The left wall of a tracked robot's hull carries the running gear and one edge of the deck. Positions are (forward, up) in mm from a datum on the floor.

- Deck underside: 123 up. M4 bolts 13 inboard of the wall's outer face, at −117.5 and 19 forward.
- M4 axle screws: (−83.5, 25), (14, 25), (111.5, 25), (−38, 95).
- Idler screw, M4: (142.5, 60.5), adjustable 3 back and 5 forward. Its axle stands on an 8 mm hexagon foot.
- Motor: 12 mm boss at (−124.5, 60.5); M3 threads at (−117.5 ± 7.75, 60.5 ± 13.4).
- Cross members, M3: (83, 45.5), (104, 45.5), (−152.6, 61), (−143.5, 70.1), (127.1, 68.4), (117.5, 77.1), (52, 86), (98, 86).
- Deck accessories need M3 nut room, inboard/forward: 19/−108, 19/−91, 14/−83, 15/−14, 20/−6; on the mirrored right wall also 20/12.
- Idler pull: 47 N rearward, 29 mm outboard.
- Ground clearance 12 mm; mass up to 150 g; 2,000 a year.

Every interface but the deck lies in one plane, so the wall is a laser-cut sheet with its top edge bent inward as a ledge. One bend saves a separate deck rail and its screws.

The idler sets the thickness. Beside its foot, 21.3 mm of height remains after the slot. In 2 mm sheet, 47 x 30 / (21.3 x 2² / 6) = 99 MPa, against about 190 MPa yield for 5052-H32. At 1.5 mm it would be 176 MPa. Steel of 1.5 mm would break the mass limit.

The idler's slot is 4.3 mm wide with 8 mm between its end centres, which gives the asked travel. Lugs reach down to the road axles, and their lowest point clears the floor by 13.6 mm. Three windows take out weight.

The ledge reaches 19 mm from the outer face. Where an accessory nut seats fully on it, it has a 3.4 mm hole; where the nut would hang over the edge, an 8 mm notch lets it reach the deck.

The model, in FreeCAD:

```python
"""Left side plate. Lies on its outer face, x forward and y up; the ledge rises in z."""

import math
import FreeCAD as App
import Part
from FreeCAD import Vector

SHEET = 2
BEND_R = 2  # inside
BEND_OUT = BEND_R + SHEET
M3_CLEAR, M4_CLEAR, M4_CLOSE = 3.4, 4.5, 4.3
MOUNT_HOLE = 3.2  # holes and slots for what the user adds
NUT_ROOM = 8  # for an M3 nut and its washer
HULL_OUT = 70  # half width
HULL_TOP = 123
LEDGE = 19  # the flange that carries the deck
LEDGE_REAR, LEDGE_FRONT, LEDGE_NOSE = -131, 40, 13  # the front end runs back by LEDGE_NOSE through the bend
LEDGE_ROOT = HULL_TOP - BEND_OUT
BELLY = 27.5
SIDE_OUTLINE = [
    (LEDGE_FRONT - LEDGE_NOSE, LEDGE_ROOT, 0), (LEDGE_REAR, LEDGE_ROOT, 0), (-133.5, 117.5, 3), (-133.5, 111, 4.5),
    (-101, 108, 15), (-73, 95, 6), (-96, 83, 15), (-143, 80.5, 2), (-169, 54.5, 8),
    (-82, 12, 12), (-55, BELLY, 3), (-12.5, BELLY, 3), (15, 13, 12), (42.5, BELLY, 3), (81.5, BELLY, 3), (120, 11.5, 10),
    (159.5, 65.5, 8), (136, 71, 6), (113, 92, 3), (51, 92, 6), (19, 116.5, 2),
]
SIDE_WINDOWS = [
    [(-67, 49.5, 4), (-20, 49.5, 4), (-13.5, 67, 4), (-60.5, 67, 4)],
    [(-1, 49.5, 4), (63, 49.5, 4), (69, 67, 4), (4, 67, 4)],
    [(-13, 112, 2), (10, 97, 2), (33, 97, 2), (12, 112, 2)],
]
SPARE_SLOT_AT, SPARE_SLOT = (-7, 80), (33, 6.5)
IDLER_TRAVEL = (-3, 5)  # the idler's slot gives 5 mm of track and takes up 8, more than a link in all
SPARE_RING_AT, SPARE_RING_D = (-41, 97), 33  # six spare mounting holes
SPARE_HOLES = [(-44.5, 106, 7), (-51.5, 104, MOUNT_HOLE), (-141, 58.5, 6.5)]  # forward, up, diameter
WHEEL_D = 40
KNUCKLE_R = 1.6
GROUSER_H = 3.4  # above the track pins
RUN_R = WHEEL_D / 2 + KNUCKLE_R  # from an axle to the line of the pins
AXLE_Z = RUN_R + GROUSER_H
ROAD_MID_Y, ROAD_STEP = 14, 97.5
SPROCKET_AT, IDLER_AT = (-124.5, 60.5), (142.5, 60.5)
WHEELS = {  # place, and the angle at which its first screw stands
    "rear road wheel": ((ROAD_MID_Y - ROAD_STEP, AXLE_Z), 86),
    "middle road wheel": ((ROAD_MID_Y, AXLE_Z), 85),
    "front road wheel": ((ROAD_MID_Y + ROAD_STEP, AXLE_Z), 80),
    "idler": (IDLER_AT, 35),
    "top roller": ((-38, 95), 52),
}
DECK_BOLT_X, DECK_BOLT_Y = 57, (-117.5, 19)
DECK_HOLE_PAIRS = [
    (19, -119), (38, -116), (38, -107.5), (51, -108), (32, -95), (38, -90.5), (51, -91), (56, -83), (34, -83), (34, -75.5), (18.5, -76),
    (37, -49), (38, -28), (55, -14), (33, -13.5), (50, -6), (37, -6.5), (32, -0.5), (36, 10.5), (32, 17.5),
]
DECK_HOLES = [(-18, -27), (31, -25), (43, -25), (-16, 17), (-11, 20), (42, 19), (38, 23), (50, 12)]
CLINCH_H = 7  # from the web's outer face, so that the nuts clear the bend
PANEL_SCREWS = (-6.5, 6.5)
TAIL_AT, TAIL_SLOPE = (-153, 70.5), 45  # the middle of its outer face
GRILLE_AT, GRILLE_SLOPE = (127, 78), 42
HOOD_AT = (80, 93)
HOOD_SCREWS = (-28, 18)
FLOOR_AT = (95, 38.5)
FLOOR_SCREWS = (-12, 9)
GEARBOX_OFF = 7
GEARBOX_RING = 31
BOSS_D = 12
BOSS_PLAY = 0.3
MOTOR_SCREW_ANGLES = (60, 120, 240, 300)  # on washers these screws enter 2.5 mm, as more than 3 jams the gears
GEARBOX_AT = (SPROCKET_AT[0] + GEARBOX_OFF, SPROCKET_AT[1])


def polar(radius, angle):
    return radius * math.cos(math.radians(angle)), radius * math.sin(math.radians(angle))


def rounded(corners):
    """An outline through (u, v, radius) corners."""
    turns = []
    for i, (u, v, radius) in enumerate(corners):
        corner = Vector(u, v, 0)
        back = (Vector(*corners[i - 1][:2], 0) - corner).normalize()
        ahead = (Vector(*corners[(i + 1) % len(corners)][:2], 0) - corner).normalize()
        half = back.getAngle(ahead) / 2
        reach = radius / math.tan(half)
        middle = corner + (back + ahead).normalize() * (radius / math.sin(half) - radius)
        turns.append((radius, corner + back * reach, middle, corner + ahead * reach))
    edges = []
    for i, (radius, start, middle, end) in enumerate(turns):
        if radius:
            edges.append(Part.Arc(start, middle, end).toShape())
        edges.append(Part.LineSegment(end, turns[(i + 1) % len(turns)][1]).toShape())
    return Part.Face(Part.Wire(edges))


def slot(start, end, width):
    """A cutter for a slot between the centres of its round ends."""
    start, end = Vector(*start, 0), Vector(*end, 0)
    along = (end - start).normalize() * (width / 2)
    across = Vector(-along.y, along.x, 0)
    outline = Part.Wire([
        Part.LineSegment(start + across, end + across).toShape(),
        Part.Arc(end + across, end + along, end - across).toShape(),
        Part.LineSegment(end - across, start - across).toShape(),
        Part.Arc(start - across, start - along, start + across).toShape(),
    ])
    return Part.Face(outline).extrude(Vector(0, 0, SHEET))


def hole(at, diameter):
    return Part.makeCylinder(diameter / 2, SHEET, Vector(*at, 0))


def beside(at, radius, angle):
    step = polar(radius, angle)
    return at[0] + step[0], at[1] + step[1]


def cross_place(at, inward):
    """A cross plate, in the robot's axes (x right, y forward, z up): its web's outer face at (y, z), its flanges pointing at the angle inward, its own y forward or up."""
    flanges = Vector(0, *polar(1, inward))
    x_dir = Vector(math.copysign(1, flanges.z), 0, 0)
    return App.Placement(Vector(0, *at), App.Rotation(x_dir, flanges.cross(x_dir), flanges, "ZXY"))


CROSS_PLATES = {
    "floor": (cross_place(FLOOR_AT, 90), FLOOR_SCREWS),
    "tail": (cross_place(TAIL_AT, TAIL_SLOPE - 90), PANEL_SCREWS),
    "grille": (cross_place(GRILLE_AT, -GRILLE_SLOPE - 90), PANEL_SCREWS),
    "hood": (cross_place(HOOD_AT, -90), HOOD_SCREWS),
}
HULL_SCREWS = [tuple(place.multVec(Vector(0, along, CLINCH_H)))[1:] for place, screws in CROSS_PLATES.values() for along in screws]
MOTOR_SCREWS = [beside(GEARBOX_AT, GEARBOX_RING / 2, angle) for angle in MOTOR_SCREW_ANGLES]
LEDGE_MOUNTS = [(HULL_OUT - abs(x), y) for x, y in DECK_HOLE_PAIRS + DECK_HOLES if HULL_OUT - abs(x) < LEDGE + NUT_ROOM / 2]

# the side
cutters = [rounded(window).extrude(Vector(0, 0, SHEET)) for window in SIDE_WINDOWS]
spare_reach = (SPARE_SLOT[0] - SPARE_SLOT[1]) / 2
cutters.append(slot(beside(SPARE_SLOT_AT, spare_reach, -90), beside(SPARE_SLOT_AT, spare_reach, 90), SPARE_SLOT[1]))
cutters += [hole(at, M3_CLEAR) for at in HULL_SCREWS + MOTOR_SCREWS]
cutters += [hole(at, M4_CLEAR) for at, _ in WHEELS.values() if at != IDLER_AT]
cutters.append(slot(beside(IDLER_AT, IDLER_TRAVEL[0], 0), beside(IDLER_AT, IDLER_TRAVEL[1], 0), M4_CLOSE))
cutters.append(hole(SPROCKET_AT, BOSS_D + BOSS_PLAY))
cutters += [hole(beside(SPARE_RING_AT, SPARE_RING_D / 2, 60 * i), MOUNT_HOLE) for i in range(6)]
cutters += [hole((y, z), d) for y, z, d in SPARE_HOLES]
side = rounded(SIDE_OUTLINE).extrude(Vector(0, 0, SHEET)).cut(cutters)

# the bend
bend_profile = Part.Face(Part.makePolygon([
    Vector(LEDGE_REAR, LEDGE_ROOT, 0),
    Vector(LEDGE_REAR, LEDGE_ROOT, SHEET),
    Vector(LEDGE_FRONT, LEDGE_ROOT, SHEET),
    Vector(LEDGE_FRONT, LEDGE_ROOT, 0),
    Vector(LEDGE_REAR, LEDGE_ROOT, 0),
]))
bend = bend_profile.revolve(Vector(0, LEDGE_ROOT, BEND_OUT), Vector(1, 0, 0), 90)
sections = []
for share in (0, 0.25, 0.5, 0.75, 1):  # its slanting front end
    c, s = polar(1, 90 * share)
    x = LEDGE_FRONT - LEDGE_NOSE * (1 - share)
    inner, outer = BEND_R / 2, BEND_R / 2 + 2 * SHEET
    corners = [(x, inner), (x + 2 * LEDGE_NOSE, inner), (x + 2 * LEDGE_NOSE, outer), (x, outer), (x, inner)]
    sections.append(Part.makePolygon([Vector(u, LEDGE_ROOT + r * s, BEND_OUT - r * c) for u, r in corners]))
bend = bend.cut(Part.makeLoft(sections, True, False))

# the ledge, drawn flat and then stood up
ledge = rounded([(LEDGE_REAR, BEND_OUT, 0), (LEDGE_FRONT, BEND_OUT, 0), (LEDGE_FRONT, LEDGE, SHEET), (LEDGE_REAR, LEDGE, SHEET)])
ledge = ledge.extrude(Vector(0, 0, SHEET))
cutters = [hole((y, HULL_OUT - DECK_BOLT_X), M4_CLEAR) for y in DECK_BOLT_Y]
for inset, y in LEDGE_MOUNTS:  # under the deck's outer holes: a hole where the nut seats on the ledge, else a notch for it
    cutters.append(hole((y, inset), M3_CLEAR if inset + NUT_ROOM / 2 <= LEDGE else NUT_ROOM))
ledge = ledge.cut(cutters)
ledge.rotate(Vector(0, 0, 0), Vector(1, 0, 0), 90)
ledge.translate(Vector(0, HULL_TOP, 0))

result = side.fuse([bend, ledge]).removeSplitter()
Part.show(result)
```
